- Lines the air hole of a marching drum, so that the enclosed air can breathe at each stroke without fraying the hole.
- Wall: plywood with a thin plastic skin, 6.5 mm in all; outside radius 125.5 mm, inside radius 119 mm.
- Hole: 9.2 mm, drilled square to the wall.
- Free bore: at least 8 mm.
- Its outer end is on show. The inside can be reached until the heads go on.
- Constant vibration and rain; it must not work loose or rattle.
- 6,000 a year.

A one-piece eyelet that grips both faces of the wall needs no glue or thread that vibration could loosen. It has to be flared in place, so the metal must be ductile: C260 brass strip, 0.4 mm thick, drawn to a flanged tube, annealed and nickel-plated. The anneal is needed because drawing hardens the brass, and the flare then stretches its rim by about 45%, from 8.6 mm at mid-wall to 12.5 mm; unannealed, it would split.

The barrel is 9 mm outside, an easy fit in the 9.2 mm hole, and leaves an 8.2 mm bore. The 15 mm flange covers the drilled edge by 2.9 mm all round. Inside, the end is flared to 12.5 mm, which grips 1.65 mm of wood on each side of the hole.

The inner wall is hollow, so the flat flare bears first at its rim. The length between flange and flare is therefore about 6.7 mm rather than 6.5 mm. The bends have an inside radius of one thickness, to keep the brass from cracking.

The model, in CadQuery:

```python
"""Vent eyelet."""

from math import sqrt
import cadquery as cq

SHELL_R = 125
SHELL_T = 6
WRAP_T = 0.5
WRAP_R = SHELL_R + WRAP_T
BORE_R = SHELL_R - SHELL_T
VENT_D = 9
VENT_T = 0.4
VENT_FLANGE = 15
VENT_FLARE = 12.5

outer = VENT_D / 2
inner = outer - VENT_T
bottom = sqrt(BORE_R**2 - VENT_FLARE**2 / 4) - WRAP_R - VENT_T
bend = VENT_T  # inside the bends
bend_out = bend + VENT_T

# Flange, barrel and the flare inside the shell.
eyelet = (
    cq.Workplane("XZ")
    .moveTo(VENT_FLANGE / 2, VENT_T)
    .lineTo(inner + bend_out, VENT_T)
    .tangentArcPoint((inner, VENT_T - bend_out), relative=False)
    .lineTo(inner, bottom + bend_out)
    .tangentArcPoint((inner + bend_out, bottom), relative=False)
    .lineTo(VENT_FLARE / 2, bottom)
    .lineTo(VENT_FLARE / 2, bottom + VENT_T)
    .lineTo(outer + bend, bottom + VENT_T)
    .tangentArcPoint((outer, bottom + VENT_T + bend), relative=False)
    .lineTo(outer, -bend)
    .tangentArcPoint((outer + bend, 0), relative=False)
    .lineTo(VENT_FLANGE / 2, 0)
    .close()
    .revolve(360, (0, 0, 0), (0, 1, 0))
)

result = eyelet
```
